Pivot for a flat steel link that swings a jet nozzle. The bush is fixed to a lever or servo arm, and the link turns on it through part of a turn.

Measured from the face on which the bush is seated:
- Link: 4 mm thick, lying from 2.5 to 6.5 mm; its eye is reamed to 5.0 mm.
- Bolt: M3, through the middle, with a 7 mm washer under its head. Tightening it must not pinch the link.
- Load: up to 120 N in steady holding, at the ends of travel; about 670 N if the servo stalls against an end stop.
- No lubrication: the pivot is beside a hot exhaust pipe.
- 100 a year.

With no grease allowed, I run the steel link on phosphor bronze. The bush is turned from bar, drilled and parted off, and its collar is faced in a second chucking.

The journal is 4.95 mm, giving 0.05 mm of play in the eye. Holding pressure is at most 120 / (4 × 4.95) = 6.1 MPa, and a stall gives about 34 MPa for a moment.

A collar, 9 mm across and 2.4 mm thick, sets the link's distance from the seat. The total length of 6.9 mm puts the washer 0.4 mm beyond the link. The bolt therefore clamps the bush from end to end while the link keeps 0.5 mm of float between collar and washer. The bore is 3.1 mm for the M3 bolt, and a 0.2 mm chamfer leads the link on.

CAD program (build123d, mm):

```python
"""Link bush. Clamped by its bolt; the link runs dry on it, between collar and washer"""

from build123d import *

LINK_BORE = 5
BUSH_COLLAR, BUSH_L, BUSH_BORE, BUSH_LEAD, BUSH_PLAY = (9, 2.4), 6.9, 3.1, 0.2, 0.05
UPWARD = (Align.CENTER, Align.CENTER, Align.MIN)

with BuildPart() as bush:
    Cylinder((LINK_BORE - BUSH_PLAY) / 2, BUSH_L, align=UPWARD)
    chamfer(bush.edges().sort_by(Axis.Z)[-1], BUSH_LEAD)
    Cylinder(BUSH_COLLAR[0] / 2, BUSH_COLLAR[1], align=UPWARD)
    Hole(BUSH_BORE / 2, BUSH_L)

result = bush.part
```
